- **Job:** close the service opening in each end of a spectrophotometer's dark optics hood. Technicians open it to align mirrors or change the lamp.
- **Datum:** middle of the hood's end, at the base plate.
- **Hood end:** 150 mm wide, 163 mm high; its lower edge hangs 0.3 mm above the base, and light must not pass there either.
- **Opening:** 60 mm to each side, from 10 to 143 mm high.
- **Threads in the hood:** M3, 67.5 mm to each side, at heights 10, 76 and 146 mm.
- **Seal:** black foam, 3 mm thick, bonded to the hatch's inner face and squeezed to 2 mm.
- **Room:** 15 mm outward from the hood; up to 156 mm high, where a circuit board begins.
- **Load:** the foam's pressure only.
- **Quantity:** two in each instrument, 2,000 a year, the same for both ends.

The foam does the sealing, so the hatch only has to press it evenly. A flat plate is enough: aluminium 5052, 2 mm thick, laser-cut and anodised black, with no folds.

It measures 150 x 152.5 mm. That gives the foam a land of 15 mm at each side of the opening and about 10 mm above and below. The foam also has to cover the 0.3 mm gap under the hood's end. Plate and foam of one outline, right down to the base, wouldn't close that gap: the 1.5 mm corner radii would leave it open at both ends, and a hatch that sits 0.2 mm high on its screws would let light in along the whole edge. The plate would have no clearance to the base either. So the plate's lower edge stands 0.5 mm above the base, and the foam goes on past it. The foam's designer is asked for a rectangle of 153 x 154 mm with square corners, level with the plate at the top and 1.5 mm past it below and at each side. It is then pressed 1 mm onto the base, or 0.8 mm if the hatch sits 0.2 mm high, and sideways play doesn't uncover the ends of the gap. The top stays 3 mm below the circuit board.

Six 3.4 mm holes follow the hood's threads with 0.2 mm of play all round the screws. They lie outside the opening, with almost 6 mm between hole and opening, so the screws pull against supported foam. The pattern is symmetrical left to right, and one part fits both ends.

Along the sides the screws are at most 70 mm apart. The top and bottom edges span 135 mm without one; whether the foam stays tight at mid-span and round the lower corners is to be tested with a lamp.

CAD program (OpenSCAD, mm):

```openscad
// Hatch, drawn lying flat: x across from the middle of the hood's end, y up from the base plate,
// z outward from the hatch's inner face, which stands 2 mm off the hood.

$fn = 96;

eps = 0.01;

clear_3 = 3.4;
hatch = [-75, 75, 0.5, 153];  // clear of the base; the foam reaches past the lower edge and seals there
hatch_t = 2;
hatch_r = 1.5;
hatch_screws = [for (x = [-67.5, 67.5], y = [10, 76, 146]) [x, y]];

module disc(d, z0, z1, points = [[0, 0]]) {
    for (p = points)
        translate([p[0], p[1], z0])
            cylinder(d = d, h = z1 - z0);
}

module oblong(x0, x1, y0, y1, r) {
    offset(r = r)
        translate([x0 + r, y0 + r])
            square([x1 - x0 - 2 * r, y1 - y0 - 2 * r]);
}

module plate() {
    difference() {
        linear_extrude(height = hatch_t)
            oblong(hatch[0], hatch[1], hatch[2], hatch[3], hatch_r);
        disc(clear_3, -eps, hatch_t + eps, hatch_screws);
    }
}

plate();
```
